- Holds motor and gears of a vacuum robot's brush roller, and closes the open end of the roller's tunnel.
- Datum: roller axis; z 0 at the tunnel's end face on the robot's left, z away from the roller, in mm.
- Tunnel: radius 23.5 outside above the axis, upright sides 47 apart outside below it, walls 2 thick, cut flat 13.9 below the axis. Two lugs for 2.9 screws lie level with the axis, 26 behind and 38 ahead.
- Gears stand on a line that rises 30 degrees forward: output on the axis, idler at 22.5, motor at 40.5.
- Output gear: tip diameter 28.2, underside at z 6.9; its 8 mm journal runs down to z 0.
- Idler: tip diameter 29.6, z 2.4 to 11.0, on a 2 mm pin that starts at z 0.9.
- Motor: on the roller's side, 10 mm spigot, two M2.5 screws 16 apart across the line; 82 g.
- A flat cover closes the gears at z 11.2.
- Peak roller torque 0.2 N m, 1,300 rpm; dust and hair.
- 40,000 a year.

One moulding sets all three gear axes, so the centre distances depend on one tool and not on assembly. I take PA6: tough, and a good partner for a plastic journal.

The 1.8 mm floor spreads beyond the gears and closes the tunnel's end. Above the axis it is a round of 23.5 mm radius; from the axis to the flat underside its sides run straight down, 23.5 mm either side of the axis, as the tunnel's do. A round would draw in there, and over the lowest 5 mm or so it would leave each corner open to dust and hair, by up to 2.7 mm. A wall of about 1.6 mm follows the gears up to z 11.2.

The journal gets a 12 mm boss up to z 6.8 with an 8.2 mm bore. At peak the teeth push with 0.2 / 0.0135 = 15 N. Over 8 × 6.8 mm that is under 0.3 MPa, so no ball bearing is needed. The boss stays clear of the idler's large gear.

The idler stands on a low boss up to z 2.3, with a blind hole for its pin. The motor has a 10.1 mm hole for its spigot and two 2.7 mm screw holes.

Two long screws pass through columns of full height and clamp cover and case to the lugs together.

The part in CadQuery (millimetres):

```python
"""Roller gear case. The roller's axis at the origin, the motor on +x, which rises 30 degrees forward; +y points down and forward."""

import math
import cadquery as cq

THIN = 1.8
DRAFT = 0.6
SIDES = (1, -1)  # either side of the line of gears
FIXING = {2.2: (1.7, 2.5, 5.0), 2.9: (2.3, 3.2, 6.0), 3.5: (2.8, 3.9, 7.0)}
MODULE = 0.6
PINION = 12
GEAR = 48
MESH = MODULE * (PINION + GEAR) / 2
GEAR_LEVELS = (2.4, 6.9, 11.4)
PIN_FLOOR = 0.9  # under the gears' pins, which blind holes hold at both ends
ROLLER_R = 19.5
HOUSING_R = 23.5
HOUSING_RIM = 5.6
HOUSING_LUGS = (-26, 38)
ROLLER_TEETH, ROLLER_DRIVE_ANGLE, ROLLER_CASE_DEPTH, ROLLER_MOTOR_PITCH = (30, 45), 30, 11.2, 16
ROLLER_MESH = MODULE * sum(ROLLER_TEETH) / 2


def level(z):
    return cq.Workplane("XY", origin=(0, 0, z))


def polar(r, angle, about=(0, 0)):
    return about[0] + r * math.cos(math.radians(angle)), about[1] + r * math.sin(math.radians(angle))


def belt(z, *circles):
    """The outline at z of a band round these circles (x, y, r); they are listed anticlockwise."""
    runs = []
    for a, b in zip(circles, circles[1:] + circles[:1]):
        out = math.degrees(math.atan2(b[1] - a[1], b[0] - a[0]) - math.acos((a[2] - b[2]) / math.dist(a[:2], b[:2])))
        runs.append((out, polar(a[2], out, a), polar(b[2], out, b)))
    band = level(z).moveTo(*runs[-1][2])
    for k, (out, start, end) in enumerate(runs):
        before = runs[k - 1]
        middle = polar(circles[k][2], before[0] + (out - before[0]) % 360 / 2, circles[k])
        band = band.threePointArc(middle, start).lineTo(*end)
    return band.close()


def roller_case_screws():
    return [polar(x, ROLLER_DRIVE_ANGLE) for x in HOUSING_LUGS]


def roller_motor_holes():
    return [(ROLLER_MESH + MESH, s * ROLLER_MOTOR_PITCH / 2) for s in SIDES]


def roller_case_outline(z, inset=0.0):
    middle = (ROLLER_MESH, 0, 17 - inset)
    return belt(z, (0, 0, 16.2 - inset), middle, (ROLLER_MESH + MESH, 0, 13.5 - inset), middle)


# the tunnel's end: round above the axis, with straight sides from there down to the flat
r, flat = HOUSING_R, ROLLER_R - HOUSING_RIM
tunnel_end = (
    cq.Workplane("XY")
    .moveTo(-r, flat)
    .lineTo(-r, 0)
    .threePointArc((0, -r), (r, 0))
    .lineTo(r, flat)
    .close()
    .extrude(THIN)
    .rotate((0, 0, 0), (0, 0, 1), ROLLER_DRIVE_ANGLE)
)
part = roller_case_outline(0).extrude(THIN).union(tunnel_end)
for x, y in roller_case_screws():
    part = part.union(belt(0, (x, y, 3.5), (x * 0.7, y * 0.5, 6)).extrude(THIN))

rear, (x, y) = roller_case_screws()
wall = ROLLER_CASE_DEPTH - THIN
part = (
    part.union(roller_case_outline(THIN, 0.1).extrude(wall, taper=1))
    .union(level(THIN).moveTo(*rear).circle(6.6 / 2).extrude(wall, taper=1))
    .union(belt(THIN, (x, y, 3.3), (x, y - 5, 3.31)).extrude(wall, taper=1))
    .cut(roller_case_outline(ROLLER_CASE_DEPTH, 1.7).extrude(-wall, taper=1))
)

part = (
    part.union(level(THIN).circle(12 / 2).extrude(GEAR_LEVELS[1] - 0.1 - THIN, taper=DRAFT))
    .union(level(THIN).moveTo(ROLLER_MESH, 0).circle(5.4 / 2).extrude(GEAR_LEVELS[0] - 0.1 - THIN))
    .cut(level(GEAR_LEVELS[1]).circle(8.2 / 2).extrude(-GEAR_LEVELS[1], taper=DRAFT))
    .cut(level(PIN_FLOOR).moveTo(ROLLER_MESH, 0).circle(2.02 / 2).extrude(ROLLER_CASE_DEPTH - PIN_FLOOR))
    .cut(level(0).moveTo(ROLLER_MESH + MESH, 0).circle(10.1 / 2).extrude(THIN))
    .cut(level(0).pushPoints(roller_motor_holes()).circle(2.7 / 2).extrude(THIN))
    .cut(
        level(ROLLER_CASE_DEPTH)
        .pushPoints(roller_case_screws())
        .circle((FIXING[2.9][1] + 0.2) / 2)
        .extrude(-ROLLER_CASE_DEPTH, taper=DRAFT)
    )
)

result = part
```
